A supply hose of 82 mm runs along the outside of a robot's forearm and slides through two bought guides. This bracket holds both guides beside the elbow.

Take the first of two M10 threads in the forearm's flat side pad as datum, x toward the wrist, y up. The second thread is at (35, −20). Guide centres are at (70, 106), with the hose heading 58° above x, and at (320, 276), with the hose along x. Each guide is held by two M8 screws, 70 either side of its centre, square to the hose. The hose's axis is 72 above a guide's foot and should run 80 to 90 off the pad.

Reckon with 200 N square to the pad at each guide, an estimate for hose weight and swing. Weld spatter and damp; 150 a year.

Both guides can stand in one plane parallel to the pad, so a flat plate will do. It is laser-cut from S355, tapped, chamfered and zinc-plated.

A strip 52 wide runs from the fixing past the first guide to the second, with a cross piece 36 wide under each guide's feet. The worst place is where the strip leaves the fixing. Measured along it, the guides are 127 and 385 mm away, so 200 N at each gives 102 N·m. On 52 × 10 mm (867 mm³) that is 118 MPa, and twist from the far guide adds a little. S355 carries this with a good margin.

Ten millimetres also gives the M8 screws a full thread in the plate itself, so no nuts are needed on the side that faces the casting. The hose's axis comes out 82 off the pad.

CAD program (build123d, mm):

```python
"""Forearm bracket.

The origin is where the elbow's axis meets the pad's plane, so the first M10 thread, the brief's datum, is at (-365, 190).
x and y run as in the brief, and z points away from the pad.
"""

import math
from collections import namedtuple
from build123d import *

Bolts = namedtuple("Bolts", "d points grip length")


def polar(r, angle, x=0, y=0):
    return x + r * math.cos(math.radians(angle)), y + r * math.sin(math.radians(angle))


def grid(w, h, x=0, y=0):
    return list(dict.fromkeys((x + i * w / 2, y + j * h / 2) for i, j in ((-1, -1), (1, -1), (1, 1), (-1, 1))))


NOTCH_DEPTH = 2
STOCK = 3
LEAD_IN = 0.5
PITCH = {3: 0.5, 4: 0.7, 5: 0.8, 6: 1, 8: 1.25, 10: 1.5, 12: 1.75, 16: 2, 20: 2.5, 24: 3}
CLEARANCE = {3: 3.4, 4: 4.5, 5: 5.5, 6: 6.6, 8: 9, 10: 11, 12: 13.5, 16: 17.5, 20: 22, 24: 25}
BAR_SHEET = 10  # the flat brackets of the dress pack
SEAL_LEAD = 4
SEAL_LEAD_ANGLE = 20
FRAME_W = 430
FRAME_H = 256
FRAME_DEPTH = 82
FRAME_SHEET = 4
BOX_W = 136
BOX_H = 200
BOX_DEPTH = 90
BOX_SHEET = 2
LID_DEPTH = 24
SURFACE_BOLTS = Bolts(4, grid(45, 132), 4, 10)
MEDIA_OUTLINE, MEDIA_SHEET, MEDIA_SKIRT = [(-136, -566), (-170, -730), (60, -960), (75, -945), (120, -566)], 5, 100
WINDOW = [(-212, 455), (120, 455), (48, 768), (-232, 718)]  # as seen from behind
HARNESS_AT = (70, -335)
HARNESS_BOLTS = Bolts(10, grid(0, 70, *HARNESS_AT), 5, 25)
ARM_BRACKET_BOLTS = Bolts(10, [(-365, 190), (-330, 170)], BAR_SHEET, 25)
BRACKET_SHEET = 8
CLAMP_BOLTS = Bolts(8, grid(0, 140), 12, 20)
COLUMN_CLAMPS = [(65, -567, -20), (265, -640, -20)]  # x, y and heading on their bracket
LINK_CLAMPS = [(75, 465, 162), (-335, 600, 162)]
ARM_CLAMPS = [(-295, 296, 58), (-45, 466, 0)]
HOLDER_REACH, HOLDER_LEG = 370, 110
ADD, CUT = Mode.ADD, Mode.SUBTRACT
WAYS = {"+X": (1, 0, 0), "-X": (-1, 0, 0), "+Y": (0, 1, 0), "-Y": (0, -1, 0), "+Z": (0, 0, 1), "-Z": (0, 0, -1)}
Facing = namedtuple("Facing", "plane circles open stock", defaults=(0, STOCK))
Seat = namedtuple("Seat", "plane d depth open", defaults=(0,))
Holes = namedtuple("Holes", "plane points d depth tap tap_depth pitch ream flat", defaults=(0, 0, 0, False, False))
Spigot = namedtuple("Spigot", "plane d depth")
Groove = namedtuple("Groove", "plane d start width")
SealLead = namedtuple("SealLead", "plane d")
Notch = namedtuple("Notch", "plane length")
Folding = namedtuple("Folding", "corners sheet flanges relief", defaults=(0,))


def face_at(way, x=0, y=0, z=0):
    """A work plane through a point, looking that way."""
    return Plane((x, y, z), (0, 1, 0) if "X" in way else (1, 0, 0), WAYS[way])


def disc(d, x=0, y=0):
    return Face(Wire.make_circle(d / 2, Plane((x, y, 0))))


def outline(points, r=0):
    face = Face(Wire.make_polygon([(x, y, 0) for x, y in points]))
    face = face if face.normal_at().Z > 0 else Face(Wire.make_polygon([(x, y, 0) for x, y in points[::-1]]))
    return face.fillet_2d(r, face.vertices()) if r else face


def hull(circles, grow=0):
    """The face inside a band laid anticlockwise round circles (x, y, r)."""
    circles = [(x, y, r + grow) for x, y, r in circles]
    if len(circles) == 1:
        return disc(2 * circles[0][2], *circles[0][:2])
    pairs = list(zip(circles, circles[1:] + circles[:1]))
    normals = [math.degrees(math.atan2(b[1] - a[1], b[0] - a[0]) - math.acos((a[2] - b[2]) / math.dist(a[:2], b[:2]))) for a, b in pairs]
    edges = []
    for (a, b), before, after in zip(pairs, normals[-1:] + normals, normals):
        arc = [polar(a[2], t, *a[:2]) for t in (before, before + (after - before) % 360 / 2, after)]
        edges += [Edge.make_three_point_arc(*arc), Edge.make_line(arc[2], polar(b[2], after, *b[:2]))]
    return Face(Wire(edges))


def rounds(points, r):
    return [(x, y, r) for x, y in points]


def inset(points, by):
    """A convex anticlockwise outline with each side moved inward."""
    ways = [(Vector(b) - Vector(a)).normalized() for a, b in zip(points, points[1:] + points[:1])]
    normals = [Vector(-w.Y, w.X) for w in ways]
    return [tuple(Vector(p) + (m + n) * (by / (1 + m.dot(n))))[:2] for p, m, n in zip(points, normals[-1:] + normals, normals)]


def pad(sketch, plane, height, taper=0, mode=ADD):
    return extrude(plane * sketch, height, dir=plane.z_dir, taper=taper, mode=mode)


def spin(profile, plane=Plane.XY, mode=ADD):
    """Revolves (radius, height) points about the plane's normal."""
    return revolve(plane * (Plane.XZ * outline(profile)), Axis(plane.origin, plane.z_dir), mode=mode)


def tapped(plane, bolts, through=0, pitches=PITCH):
    pitch = pitches[bolts.d]
    thread = math.ceil((through or bolts.length - bolts.grip) + 2 * pitch)
    return Holes(plane, bolts.points, round(bolts.d - pitch, 2), math.ceil(thread + 2 * pitch), bolts.d, thread, pitch)


def machine(*features):
    """Cuts faces, seats and spigots with their lead-in, grooves in seats, notches, and hole patterns."""
    drills = []
    for f in features:
        if isinstance(f, Facing):
            pad(hull(f.circles), f.plane, f.stock + 6, mode=CUT)
        elif isinstance(f, Seat):
            spin([(0, -f.depth), (f.d / 2, -f.depth), (f.d / 2, -LEAD_IN), (f.d / 2 + 2 * LEAD_IN, LEAD_IN), (0, LEAD_IN)], f.plane, CUT)
        elif isinstance(f, Spigot):
            spin([(f.d / 2 + 18, -f.depth), (f.d / 2, -f.depth), (f.d / 2, -LEAD_IN), (f.d / 2 - 2 * LEAD_IN, LEAD_IN), (f.d / 2 + 18, LEAD_IN)], f.plane, CUT)
        elif isinstance(f, Groove):
            pad(disc(f.d), f.plane.offset(f.start), f.width, mode=CUT)
        elif isinstance(f, SealLead):
            spin([(0, 0), (0, -SEAL_LEAD), *seal_cone(f.d)], f.plane, CUT)
        elif isinstance(f, Notch):
            vee = [(0, -NOTCH_DEPTH), (NOTCH_DEPTH + 1, 1), (-NOTCH_DEPTH - 1, 1)]
            pad(outline(vee), Plane(f.plane.origin, f.plane.y_dir, f.plane.x_dir), f.length, mode=CUT)
            spin([*vee[:2], (0, 1)], f.plane, CUT)
        else:
            wall = [(f.d / 2, -f.tap_depth), (f.tap / 2, -f.tap_depth), (f.tap / 2, 1)] if f.tap else [(f.d / 2, 1)]
            drill = Solid.revolve(Plane.XZ * outline([(0, 1), (0, -f.depth), (f.d / 2, -f.depth), *wall]), 360, Axis.Z)
            drills += [f.plane.location * Pos(x, y) * drill for x, y in f.points]
    if drills:
        add(drills, mode=CUT)


def seal_cone(d):
    """(radius, height) from the bore out to its mouth."""
    return [(d / 2, -SEAL_LEAD), (d / 2 + SEAL_LEAD * math.tan(math.radians(SEAL_LEAD_ANGLE)), 0)]


def pierce(points, d, plane=Plane.XY, depth=100):
    add([plane.location * Pos(x, y) * Solid.make_cylinder(d / 2, depth) for x, y in points], mode=CUT)


def flange_plane(folding, side):
    """At the start of a side: x outward, y up, z back along the side; and the side's length."""
    a, b = Vector(folding.corners[side]), Vector(folding.corners[(side + 1) % len(folding.corners)])
    along = (b - a).normalized()
    relief = folding.relief * (side % 2)
    return Plane(a + along * relief, (along.Y, -along.X, 0), -along), (b - a).length - 2 * relief


def bend_radius(sheet):
    return sheet if sheet < 6 else 1.5 * sheet


def tray(corners, sheet, depth, relief=0):
    return Folding(inset(corners, 2 * sheet), sheet, [(side, depth - 2 * sheet) for side in (0, 2, 1, 3)], relief)


FOLDED = {
    "frame": tray(grid(FRAME_W, FRAME_H), FRAME_SHEET, FRAME_DEPTH),
    "box": Folding(grid(BOX_W - 4 * BOX_SHEET, BOX_H), BOX_SHEET, [(side, BOX_DEPTH - 2 * BOX_SHEET) for side in (1, 3)], -BOX_SHEET),
    "lid": tray(grid(BOX_W + 4 * BOX_SHEET + 2, BOX_H + 4 * BOX_SHEET + 2), BOX_SHEET, LID_DEPTH),  # its flat covers the box's whole rim
    "column box": tray(inset(WINDOW, 5), BOX_SHEET, 120, 30),  # open corners clear the punch
    "media plate": Folding(MEDIA_OUTLINE, MEDIA_SHEET, [(1, -MEDIA_SKIRT)]),
    "harness bracket": Folding(grid(64, 156), HARNESS_BOLTS.grip, [(1, 145)]),
    "hose holder": Folding([(0, -40), (HOLDER_REACH - 90, -40), (HOLDER_REACH - 45, -92), (HOLDER_REACH, -92), (HOLDER_REACH, 92), (HOLDER_REACH - 45, 92), (HOLDER_REACH - 90, 40), (0, 40)],
                           BRACKET_SHEET, [(3, HOLDER_LEG)]),
}
SKIRT, SKIRT_LENGTH = flange_plane(FOLDED["media plate"], 1)
MEDIA_SOCKET = SKIRT.location * face_at("+X", 2 * MEDIA_SHEET, -58, -SKIRT_LENGTH / 2).location
HOLDER_CLAMP = face_at("+X", HOLDER_REACH + BRACKET_SHEET + bend_radius(BRACKET_SHEET), 0, HOLDER_LEG - 10).location * Rot(0, 0, 90)


def sheet_threads(name):
    """The tapped holes of each sheet piece."""
    through = lambda place, bolts, t: tapped(Plane(place), bolts, t)
    clamps = lambda spots: [through(Pos(x, y, BAR_SHEET) * Rot(0, 0, a), CLAMP_BOLTS, BAR_SHEET) for x, y, a in spots]
    return {
        "media plate": [through(MEDIA_SOCKET, SURFACE_BOLTS, MEDIA_SHEET)],
        "hose holder": [through(HOLDER_CLAMP, CLAMP_BOLTS, BRACKET_SHEET)],
        "column bracket": clamps(COLUMN_CLAMPS), "link bracket": clamps(LINK_CLAMPS), "forearm bracket": clamps(ARM_CLAMPS),
    }[name]


name = "forearm bracket"
fixing = ARM_BRACKET_BOLTS.points
clamps = ARM_CLAMPS

middle = tuple((a + b) / 2 for a, b in zip(*fixing))
spine = sorted([middle] + [c[:2] for c in clamps]) if name == "link bracket" else [middle] + [c[:2] for c in clamps]
with BuildPart() as bracket:
    pad(hull(rounds(fixing, 20)), Plane.XY, BAR_SHEET)
    for ends in zip(spine, spine[1:]):
        pad(hull(rounds(ends, 26)), Plane.XY, BAR_SHEET)
    for x, y, heading in clamps:
        pad(hull(rounds([polar(v, heading + 90, x, y) for _, v in CLAMP_BOLTS.points], 18)), Plane.XY, BAR_SHEET)
    pierce(fixing, CLEARANCE[10])
    machine(*sheet_threads(name))

result = bracket.part
```
